Two covers of an outdoor cabinet meet at an upright seam that lets rain in. This part catches the water and drains it below. Datum (mm): x from the seam, y back from the covers' face, z up from the cabinet's lower edge.

- Cover flanges stand at x = ±0.8, 1.5 thick, and reach back to y = 14.
- It is welded to a barrier flange at y = 17.5, from x = -6.5 to 14, which ends at z = 969.
- Three drip troughs empty into it from the -x side. They end at x = -3, lie between y = 3 and 6.5, and are 11.5 tall from z = 418.9, 647.5 and 876.1. Each is fixed to a cover that goes in and out tilted by 20°, foot forward, which swings the trough back to y = 9.5 and lowers it.
- The cabinet's bottom has its underside at z = 4 and is cut away from x = -8.5 to 16, back to y = 19.5. The cut edges carry the covers' weight and need support from below.
- Rivet hole of 5 in the bottom at x = 3.75, y = 27.5; welded parts scatter by about 0.5.
- A screw bracket is welded to its -x side at z = 924.5.
- 3,000 a year.

The flange behind sets the width, so the gutter is a U, 20.5 mm wide outside, in 1.5 mm galvanised steel. Its floor begins at y = 16, which leaves 2 mm behind the covers' flanges for water to run. It is laser-cut and bent, then coated together with the barrier.

Only the wall on the trough side is notched, three times, back to y = 10.5. Each notch leaves 3.5 mm under a trough and 1.5 mm over it. The other wall stays whole, so no water crosses.

The U stops at z = 7 and is open below, over the cut-out in the bottom. Three tabs go on down from it and turn under the bottom at z = 4. The toe runs back from the floor and takes the rivet; its hole is 6 mm, to absorb the scatter. A shelf turns outward from each wall by 10 mm and reaches 8 mm under the cut edges, which then carry the covers without sagging.

CAD program (build123d, mm):

```python
"""Right gutter. Its toe is riveted under the bottom, and its two shelves carry the front edge, on which the covers stand"""

from itertools import pairwise
from build123d import *

SHEET = 1.5  # 16 gauge; inside bend radii are one thickness
BEND = 2 * SHEET  # outside radius
FLOOR_Z = 4
METER_PITCH, METER_LOW, METER_SILL = 228.6, 314, 121  # sill: from a meter's centre down to its cover's edge
METER_Z = [METER_LOW + k * METER_PITCH for k in range(3)]
GUTTER_IN, GUTTER_OUT, GUTTER_Y, GUTTER_TOP, GUTTER_TOE, GUTTER_SHELF = 6.5, 14, 17.5, 969, 20, 10
SOLE_Y = 172
TOE_RIVET, SOLE_RIVET = [((GUTTER_OUT - GUTTER_IN) / 2, y) for y in (GUTTER_Y + GUTTER_TOE / 2, SOLE_Y)]
TROUGH_GAP = 1.2
METER_HEAD = METER_PITCH - METER_SILL - TROUGH_GAP
TROUGH_NOTCH_Y, TROUGH_NOTCH_Z = 10.5, (-5, 11.5)  # where a trough crosses a gutter's inner wall; heights from the cover's head
RIVET_FLOAT = 6
CUT = Mode.SUBTRACT


def bent(*points, t=SHEET, r=None):
    """Section of bent sheet: one face follows the points, the metal lies to their left."""
    r = r or t
    near = [Vector(p) for p in points]
    ways = [(b - a).normalized() for a, b in pairwise(near)]
    lefts = [Vector(-w.Y, w.X) for w in ways]
    far = [p + (a + b) * (t / (1 + a.dot(b))) for p, a, b in zip(near, [lefts[0], *lefts], [*lefts, lefts[-1]])]
    with BuildSketch() as section:
        Polygon(*near, *reversed(far), align=None)
        for k, (a, b) in enumerate(pairwise(ways), 1):
            outer, inner = (near[k], far[k]) if a.cross(b).Z > 0 else (far[k], near[k])
            fillet(section.vertices().sort_by_distance(outer)[0], r + t)
            fillet(section.vertices().sort_by_distance(inner)[0], r)
    return section.sketch


def field(x0, x1, y0, y1, r=0):
    """A rectangle by its edges."""
    with BuildSketch() as shape:
        with Locations(((x0 + x1) / 2, (y0 + y1) / 2)):
            Rectangle(abs(x1 - x0), abs(y1 - y0))
        if r:
            fillet(shape.vertices(), r)
    return shape.sketch


def discs(spots, d):
    with BuildSketch() as shape:
        with Locations(*spots):
            Circle(d / 2)
    return shape.sketch


def along_x(sketch, x0, x1, mode=Mode.ADD):
    """Extrudes a sketch drawn in (y, z)."""
    extrude(Plane.YZ.offset(x0) * sketch, amount=x1 - x0, dir=(1, 0, 0), mode=mode)


def along_y(sketch, y0, y1, mode=Mode.ADD):
    """Extrudes a sketch drawn in (x, z)."""
    extrude(Plane.XZ.offset(-y0) * sketch, amount=y1 - y0, dir=(0, 1, 0), mode=mode)


def along_z(sketch, z0, z1, mode=Mode.ADD, draft=0):
    """Extrudes a sketch drawn in (x, y); with draft it narrows from z0 to z1."""
    faces = [face if z1 > z0 else -face for face in (Plane.XY.offset(z0) * sketch).faces()]
    extrude(faces, amount=abs(z1 - z0), taper=draft, mode=mode)


foot, sole = FLOOR_Z + BEND, FLOOR_Z - SHEET
with BuildPart() as gutter:
    along_z(bent((GUTTER_OUT, SHEET), (GUTTER_OUT, GUTTER_Y), (-GUTTER_IN, GUTTER_Y), (-GUTTER_IN, SHEET)), foot, GUTTER_TOP)
    along_x(bent((GUTTER_Y - SHEET, foot), (GUTTER_Y - SHEET, sole), (GUTTER_Y + GUTTER_TOE, sole)), BEND - GUTTER_IN, GUTTER_OUT - BEND)
    along_y(bent((GUTTER_OUT - SHEET, foot), (GUTTER_OUT - SHEET, sole), (GUTTER_OUT + GUTTER_SHELF, sole)), SHEET, GUTTER_Y - BEND)
    along_y(bent((-GUTTER_IN - GUTTER_SHELF, sole), (SHEET - GUTTER_IN, sole), (SHEET - GUTTER_IN, foot)), SHEET, GUTTER_Y - BEND)
    along_z(discs([TOE_RIVET], RIVET_FLOAT), sole, FLOOR_Z, CUT)
    for z in METER_Z:
        along_x(field(0, TROUGH_NOTCH_Y, *[z + METER_HEAD + end for end in TROUGH_NOTCH_Z]), -GUTTER_IN, SHEET - GUTTER_IN, CUT)

result = gutter.part
```
